In a stepless friction drive this part sits on the motor shaft and drives a phenolic ring. Distances are from the motor's flange face.
- Shaft: 8 mm, 30 long, with a flat 3.5 mm from its axis that starts at 6.
- The motor's mounting plate fills the first 7 mm, with a hole 54 across.
- Ring: 58 mm diameter, with a tread 3 mm wide. The motor slides on a line 15 degrees off its shaft, so that the contact moves along this part while the ring stays put. At mid travel the ring's plane is at 50, and the diameter there must be 23.75.
- Working diameters: 7.5 to 40.
- 1,500 rpm, 0.057 N m, ring pressed on with 24 N. Dry running.
- It must come off for service. Required: 2,000 a year.

The slide's angle fixes the flank: a cone with sides 15 degrees to its axis, so that the ring sees the same line all the way. From a base of 42 mm it runs 67 mm to a tip of about 6. The end diameters of 40 and 7.5 then lie 3.7 and 64.4 mm from the base, and the whole 3 mm tread stays on the flank at both.

The cone should outlast many phenolic rings, so it is turned from 16MnCr5 and case hardened. The bore is then ground, and the flank is ground from the bore, because any run-out would shake the motor at 1,500 rpm.

The bore is 25 deep, 2 mm beyond the end of the shaft, which gives the grinding wheel room to run out. Behind the base an 18 mm hub reaches back to the motor plate and takes an M4 set screw on the shaft's flat.

The part in CadQuery (millimetres):

```python
"""Cone. Its base is at z = 0, 15.9 from the motor's flange face, and z runs toward the tip, away from the motor."""

from math import radians, tan
import cadquery as cq

POINT = 140  # points of carbide drills
LEAD_IN = 0.4


def spun(points):
    """A solid of revolution about z, from (diameter, z) corners; the outline is closed on the axis."""
    corners = [(0, points[0][1]), *[(d / 2, z) for d, z in points]]
    if points[-1][0] > 0:
        corners.append((0, points[-1][1]))
    return cq.Workplane("XZ").polyline(corners).close().revolve(360, (0, 0), (0, 1))


CONE_ANGLE = 15
CONE_BASE = 42
CONE_L = 67
CONE_HUB = 9
CONE = [
    (17.2, -CONE_HUB),
    (18, 0.4 - CONE_HUB),
    (18, -2.2),
    (19.4, -1.5),
    (CONE_BASE - 1, -1.5),
    (CONE_BASE, -1),
    (CONE_BASE, 0),
    (CONE_BASE - 2 * CONE_L * tan(radians(CONE_ANGLE)), CONE_L),
]

# ground to H7 after hardening; the wheel runs out in the 2 beyond the motor's shaft
BORE_D, BORE_DEPTH = 8, 25
PILOT_D, PILOT_DEPTH = 7.8, 26
CONE_BORE = spun([
    (BORE_D + 2 * LEAD_IN, -3),
    (BORE_D + 2 * LEAD_IN, 0),
    (BORE_D, LEAD_IN),
    (BORE_D, BORE_DEPTH),
    (PILOT_D, BORE_DEPTH),
    (PILOT_D, PILOT_DEPTH),
    (0, PILOT_DEPTH + PILOT_D / 2 / tan(radians(POINT / 2))),
]).translate((0, 0, -CONE_HUB))

# M4 cross hole through the hub's wall, into the bore
SCREW_HOLE = (
    cq.Workplane("XZ", origin=(0, 9, -5.2))
    .workplane(offset=-3)
    .circle(4 / 2)
    .extrude(3 + 7)
)

result = spun(CONE).cut(CONE_BORE).cut(SCREW_HOLE)
```
